A servo motor drives our milling spindle through a toothed belt. We need the piece that holds the motor pulley at its distance from the motor and guides the belt's rear edge.

Measure from the shoulder on the motor shaft. The shaft is 28 mm, the shoulder 35 mm and level with the motor's fixed end shield. The pulley's rear face lies 33.88 mm ahead. A screw in the shaft end clamps the pulley back against your part. An 8 mm wide key, its top 17 mm from the axis, runs from 13 to 58 mm ahead.

The motor plate fills the first 15.88 mm and has a 50 mm hole. The belt case's wall follows, up to 30.88 mm, with an 80 mm window. Motor and pulley shift 3 mm each way in that window to tension the belt, and go in through it.

The pulley is 62.5 mm across, the belt's back 65.9 mm. Speed reaches 4,000 rpm. We build 300 a year, one in each.

The pulley's clamping force has to reach the turning shoulder without touching the fixed shield beside it. So the sleeve ends in a 34 mm nose, 3 mm long, which bears inside the 35 mm shoulder. The 42 mm body ahead of it stays 3 mm off the shield and runs with 4 mm all round in the plate's hole.

The belt flange is part of the same piece. At 70 mm it stands 2 mm above the belt's back, and it still clears the 80 mm window by 2 mm with the motor at either end of its travel. Its face slopes back 0.8 mm toward the rim, so the belt's edge is led in.

The sleeve covers the first 21 mm of the key, so it needs a keyway, 8 mm wide and 17.3 mm from the axis. That leaves 3.7 mm of wall in the body, 3.2 mm at the keyway's corners, and slits the nose, which only carries end pressure.

It is turned from C45, broached right through and blackened.

The model, in FreeCAD:

```python
"""Pulley spacer. Z is 0 at the pulley's rear face and runs back toward the motor, to the shaft's shoulder at 33.88."""

from math import pi

import FreeCAD as App
import Part
from FreeCAD import Vector

X_PULLEY = 266
PULLEY_W = 30
X_CASE = 230
CASE_T = 84
TEETH = 40
BELT_PITCH = 5
PULLEY_D = TEETH * BELT_PITCH / pi - 1.14
PLATE_T = 15.88
MOTOR_SHAFT = 28
MOTOR_KEY = (8, 7, 45)
MOTOR_SHOULDER = 35  # of its shaft, level with the end shield
FLANGE_D, FLANGE_T = 70, 3
X_PLATE = X_CASE + CASE_T
X_MOTOR = X_PLATE + PLATE_T

MOTOR_KEYWAY = (MOTOR_KEY[0], MOTOR_SHAFT / 2 + 3.3)
SPACER_END = X_MOTOR - X_PULLEY - PULLEY_W
SPACER_NOSE_D, Z_SPACER_NOSE = MOTOR_SHOULDER - 1, SPACER_END - 3  # the spacer bears on the shaft's shoulder alone, clear of the end shield

flange_r = FLANGE_D / 2
body_r = 42 / 2
nose_r = SPACER_NOSE_D / 2
bore_r = (MOTOR_SHAFT + 0.2) / 2

# corners (radius, z), chamfers included
outside = [
    ((PULLEY_D - 2) / 2, 0),
    (flange_r, 0.8),
    (flange_r, FLANGE_T - 0.4),
    (flange_r - 0.4, FLANGE_T),
    (body_r, FLANGE_T),
    (body_r, Z_SPACER_NOSE - 0.5),
    (body_r - 0.5, Z_SPACER_NOSE),
    (nose_r, Z_SPACER_NOSE),
    (nose_r, SPACER_END - 0.3),
    (nose_r - 0.3, SPACER_END),
]
inside = [
    (bore_r + 0.4, 0),
    (bore_r, 0.4),
    (bore_r, SPACER_END - 0.8),
    (bore_r + 0.8, SPACER_END),
]
points = [Vector(r, 0, z) for r, z in outside + inside[::-1]]
profile = Part.Face(Part.makePolygon(points + points[:1]))
blank = profile.revolve(Vector(0, 0, 0), Vector(0, 0, 1), 360)
keyway = MOTOR_KEYWAY

hub = blank.cut(Part.makeBox(keyway[1], keyway[0], 200, Vector(0, -keyway[0] / 2, -100)))

result = hub
Part.show(result)
```
